Eighty times a year a robot's shoulder shaft needs its rear bearing held in the frame, and the holder must come off again for service. The frame plate is 15 mm thick, with a 110.06 mm bore, chamfered 0.5 mm at the outer face, and sixteen M5 threads on 135 mm, the first at 0°; measured from its outer face, the 25 × 52 × 23 mm bearing sits on the shaft from 10 mm inside to 13 mm outside, and the shaft ends 17 mm outside. The shaft's 80 mm flange turns behind the bearing, with its near face 13 mm inside the plate's outer face. The bearing must be free to slide endways and bears 20 kN across the shaft when the arm hits its stop; an 8 mm setting pin must pass into the plate at 63 mm radius and 33.75°, and a neighbour leaves a clear circle of 150 mm.

The blow goes from the bearing into the plate's bore, not into screws. An 11 mm long spigot of 109.96 mm takes it and stays 2 mm clear of the shaft's flange. The lead-ins of spigot and plate, 0.5 mm each, leave 10 mm in contact, at 20,000 / (110 × 10) = 18 MPa, which 6061 bears easily.

Spigot and bearing bore are turned in one chucking, so they run true to each other. The bore is 52.02 mm, a sliding fit for the outer ring, and 30 mm deep. That leaves 2 mm beyond the shaft's end, and the closed 5 mm end wall keeps dust out. The cap is 70 mm across, with a 9 mm wall round the bearing.

Eight screws through the 8 mm flange are enough, since they only hold it on and keep it from tipping: the bearing's middle lies 7 mm outside the spigot's. Two M5 jacking threads stand at 101.25° and 281.25°, between the plate's threads, so their screws push on solid metal. The setting pin gets a 9 mm hole, because the plate guides it.

The part in build123d (millimetres):

```python
"""Bearing housing. Slides on over the bearing, whose outer ring floats in the deeper bore; two screws jack it off again."""

from math import cos, radians, sin
from build123d import *

def polar(radius, angle, centre=(0, 0)):
    return (centre[0] + radius * cos(radians(angle)), centre[1] + radius * sin(radians(angle)))


def ring(diameter, count, start=0, centre=(0, 0)):
    return [polar(diameter / 2, start + 360 * k / count, centre) for k in range(count)]


CLEAR = {5: 5.5, 6: 6.6, 8: 9}
LEAD = 0.5  # lead-in chamfer
PILOT_PLAY = 0.04
ZERO_ANGLE = 33.75
ZERO_D = 8
ZERO_HOLE = polar(63, ZERO_ANGLE)
SEAT_D = 110
FLANGE_D = 145
FLANGE_PCD = 135
FLANGE_SCREWS = 16
REAR_BEARING = (25, 52, 23, 31)  # 22205, sealed: bore, outside, width, inner ring across
REAR_SEAT = REAR_BEARING[1] + 0.02  # H7, so that the outer ring slides
HOUSING_SPIGOT, HOUSING_T, HOUSING_CAP, HOUSING_BORE_L = 11, 8, (70, 24), 30
HOUSING_PILOT, JACKING_THREADS = SEAT_D - PILOT_PLAY, ring(FLANGE_PCD, 2, 90 + 180 / FLANGE_SCREWS)


def facing(origin, normal, x_dir=(1, 0, 0)):
    return Plane(origin, x_dir, normal)


def spots(points, z, up=1):
    """Places for holes that enter the face at z, which looks up or down."""
    return Locations(*[facing((x, y, z), (0, 0, up)) for x, y in points])


def seat(diameter, depth):
    """A fitting bore with its lead-in."""
    Hole(diameter / 2, depth)
    Cone(diameter / 2, diameter / 2 + LEAD, LEAD, align=(Align.CENTER, Align.CENTER, Align.MAX), mode=Mode.SUBTRACT)


def half_section(profile):
    """Points (radius, z) as a face to revolve about z."""
    with BuildSketch(Plane.XZ) as shape:
        with BuildLine():
            Polyline(profile, close=True)
        make_face()
    return shape.sketch


def lead_in(radius, z, way):
    """The two points of the chamfer at a shaft's end; way is 1 for the upper end, -1 for the lower."""
    return [(radius, z - way * LEAD), (radius - LEAD, z)][::way]


HOUSING_HOLES = ring(FLANGE_PCD, FLANGE_SCREWS // 2)
BEARING_HOUSING = [(0, -HOUSING_SPIGOT), *lead_in(HOUSING_PILOT / 2, -HOUSING_SPIGOT, -1), (HOUSING_PILOT / 2, 0), (FLANGE_D / 2, 0),
                   *lead_in(FLANGE_D / 2, HOUSING_T, 1), (HOUSING_CAP[0] / 2, HOUSING_T), *lead_in(HOUSING_CAP[0] / 2, HOUSING_CAP[1], 1), (0, HOUSING_CAP[1])]

with BuildPart() as part:
    revolve(half_section(BEARING_HOUSING))
    with spots([(0, 0)], -HOUSING_SPIGOT, -1):
        seat(REAR_SEAT, HOUSING_BORE_L)
    with spots(HOUSING_HOLES, HOUSING_T):
        Hole(CLEAR[5] / 2)
    with spots(JACKING_THREADS, HOUSING_T):
        Hole(5 / 2)
    with spots([ZERO_HOLE], HOUSING_T):
        Hole(CLEAR[ZERO_D] / 2)

result = part.part
```
